This slide joins a tappet to a link and houses the return spring. In mm: x from the tappet's axis, y back from the housing's split plane, z from the pocket floor, at rest.

- Pocket, anodised aluminium, 8.8 deep, corner radii 1.6: left bay x−15.5 to −7, z−6 to 30; right bay to x7.2, z0 to 18.2. Travel 7, stopped by the right bay's floor and ceiling.
- Tappet at y6: shank 3.99 to z−0.3, neck 2.8, head 3.99 at z1.3–3.3. Pushes 550 N; laid in sideways.
- Link, 3.2 thick at y6: round end 4.96 at z9, waist 2.6, leaning up to 7°. Push and pull.
- A crank arm sweeps the right bay to y3.35.
- Spring, 5.8 diameter, at x−11.4, y4.7, foot z−1.8, 22.5–54 N. It enters from below; an M6.5×0.5 plug, 3.2 long, seats at z−5.
- 800 yearly; greased.

The spring pushes 11.4 mm to one side of the tappet, so the slide must resist tilting by itself. A barrel 27 mm long on the left and an arm on the right bear on opposite walls about 19 mm apart in height: 54 × 11.4/19 = 32 N. Under load the leaning link also thrusts the arm against the right wall, with up to 550 × tan 7° = 68 N. Phosphor bronze runs well on anodised aluminium, and the piece is milled from solid.

The arm is 11.2 mm high, which leaves exactly 7 mm of travel. Its outer corners have a 2 mm radius, larger than the pocket's, so it stops on flat faces. It begins at y = 3.65, clear of the crank.

The T-slot and the link's 5 mm seat lie one above the other, with 3.2 mm of metal between them. The seat's mouth is 4 mm wide, so its lips pull the link down again.

The barrel is bored 6.4 mm to guide the spring, leaving 0.85 mm of wall, and tapped below for the plug, where 0.8 mm is left.

CAD program (FreeCAD, mm):

```python
"""Tappet yoke."""

import FreeCAD as App
import Part
from FreeCAD import Vector
import math

LEAD_IN = 0.3
TAP_RUN_OUT = 1.5
TAPPET_D = 4
TAPPET_HEAD = 2
NECK_D = 2.8
LIP, HEAD_PLAY, NECK_PLAY = 1.2, 0.1, 0.3
T_SLOT_H = TAPPET_HEAD + HEAD_PLAY
LONG_ARM_T = 3
CRANK_Y = 0.35
KNUCKLE_D = 5
KNUCKLE_MOUTH = 4
KNUCKLE_Z = 9
POCKET_DEPTH, POCKET_R = 8.8, 1.6
SWEEP_GAP = 0.3
SPRING_X, SPRING_Y = -11.4, 4.7
BARREL_W, BARREL_LOW, BARREL_HIGH, BARREL_R = 8.2, -5, 22, 0.6
YOKE_RIGHT = 7.2
YOKE_ARM_H, YOKE_ARM_R = 11.2, 2  # rounder than the pocket's corners, so that both stops land on flat faces
YOKE_FRONT = CRANK_Y + LONG_ARM_T + SWEEP_GAP
YOKE_PLAY = 0.1  # across and in depth; anodising takes 0.025 of it
PLUG_THREAD = 6.5
PLUG_MOUTH = 6.7
SPRING_BORE = 6.4  # guides the working coils with play; the thread's core below it centres the end coil
PLUG_L = 3.2
UP = Vector(0, 0, 1)
DOWN = Vector(0, 0, -1)
FRONT = Vector(0, -1, 0)


def countersunk(point, way, radius, mouth_radius, depth):
    """A hole with a 90 degree countersink, in a face that looks that way."""
    inward = way * -1
    hole = Part.makeCylinder(radius, depth, point, inward)
    sink = Part.makeCone(mouth_radius, radius, mouth_radius - radius, point, inward)
    return hole.fuse(sink)


def seat(point, way, nominal, depth):
    """A hole with a lead-in; both of this part's go right through."""
    return countersunk(point, way, nominal / 2, nominal / 2 + LEAD_IN, depth)


def rounded_outline(corners, y):
    """A face in the upright plane at y, from square corners given as (x, z, radius)."""
    points = [Vector(x, y, z) for x, z, r in corners]
    arcs = []
    for i, (x, z, r) in enumerate(corners):
        p = points[i]
        u = (points[i - 1] - p).normalize()
        v = (points[(i + 1) % len(points)] - p).normalize()
        middle = p + (u + v) * (r * (1 - math.sqrt(0.5)))
        arcs.append((p + u * r, middle, p + v * r))
    edges = []
    for i, (start, middle, end) in enumerate(arcs):
        edges.append(Part.Arc(start, middle, end).toShape())
        edges.append(Part.LineSegment(end, arcs[(i + 1) % len(arcs)][0]).toShape())
    return Part.Face(Part.Wire(edges))


def barrel_outline(y):
    left = SPRING_X - (BARREL_W - YOKE_PLAY) / 2
    right = SPRING_X + (BARREL_W - YOKE_PLAY) / 2
    return rounded_outline([
        (left, BARREL_LOW, BARREL_R),
        (right, BARREL_LOW, BARREL_R),
        (right, BARREL_HIGH, BARREL_R),
        (left, BARREL_HIGH, BARREL_R),
    ], y)


def yoke_outline(y, root_r=POCKET_R):
    left = SPRING_X - (BARREL_W - YOKE_PLAY) / 2
    root, tip = SPRING_X + (BARREL_W - YOKE_PLAY) / 2, YOKE_RIGHT - YOKE_PLAY / 2
    return rounded_outline([
        (left, BARREL_LOW, BARREL_R),
        (root, BARREL_LOW, BARREL_R),
        (root, 0, root_r),
        (tip, 0, YOKE_ARM_R),
        (tip, YOKE_ARM_H, YOKE_ARM_R),
        (root, YOKE_ARM_H, root_r),
        (root, BARREL_HIGH, BARREL_R),
        (left, BARREL_HIGH, BARREL_R),
    ], y)


def head_slot(y, grow=0.0):
    x, z = (TAPPET_D + NECK_PLAY) / 2, LIP + T_SLOT_H / 2
    r = T_SLOT_H / 2 + grow
    return Part.Wire([
        Part.LineSegment(Vector(-x, y, z - r), Vector(x, y, z - r)).toShape(),
        Part.Arc(Vector(x, y, z - r), Vector(x + r, y, z), Vector(x, y, z + r)).toShape(),
        Part.LineSegment(Vector(x, y, z + r), Vector(-x, y, z + r)).toShape(),
        Part.Arc(Vector(-x, y, z + r), Vector(-x - r, y, z), Vector(-x, y, z - r)).toShape(),
    ])


def neck_slot(y, grow=0.0):
    x = (NECK_D + NECK_PLAY) / 2 + grow
    z = LIP + T_SLOT_H / 2 + grow
    return Part.makePolygon([
        Vector(-x, y, -z), Vector(x, y, -z), Vector(x, y, z), Vector(-x, y, z), Vector(-x, y, -z),
    ])


# Origin in front of the tappet's axis in the split plane; the crank's long arm passes in front of the arm
front, rear = YOKE_PLAY / 2, POCKET_DEPTH - YOKE_PLAY / 2
yoke = yoke_outline(rear).extrude(FRONT * (rear - YOKE_FRONT))
yoke = yoke.fuse(barrel_outline(YOKE_FRONT).extrude(FRONT * (YOKE_FRONT - front))).removeSplitter()
sides = [e for e in yoke.Edges
         if abs(e.CenterOfMass.y - front) < 1e-4 or abs(e.CenterOfMass.y - rear) < 1e-4]
yoke = yoke.makeChamfer(LEAD_IN, sides)

# T-slot for the tappet's head, with its lead-in at the rear
for slot in (head_slot, neck_slot):
    yoke = yoke.cut(Part.Face(slot(rear)).extrude(FRONT * rear))
    yoke = yoke.cut(Part.makeLoft([slot(rear - LEAD_IN), slot(rear, LEAD_IN)], True, True))

# Seat of the link's knuckle: its lips draw the link down
yoke = yoke.cut(seat(Vector(0, YOKE_FRONT, KNUCKLE_Z), FRONT, KNUCKLE_D, rear))
yoke = yoke.cut(Part.makeBox(KNUCKLE_MOUTH, 2 * POCKET_DEPTH, KNUCKLE_D,
                             Vector(-KNUCKLE_MOUTH / 2, -POCKET_DEPTH, KNUCKLE_Z)))

# The spring's bore, tapped M6.5 x 0.5 below
yoke = yoke.cut(seat(Vector(SPRING_X, SPRING_Y, BARREL_HIGH), UP, SPRING_BORE, BARREL_HIGH - BARREL_LOW))
yoke = yoke.cut(countersunk(Vector(SPRING_X, SPRING_Y, BARREL_LOW), DOWN,
                            PLUG_THREAD / 2, PLUG_MOUTH / 2, PLUG_L + TAP_RUN_OUT))

result = yoke.removeSplitter()
Part.show(result)
```
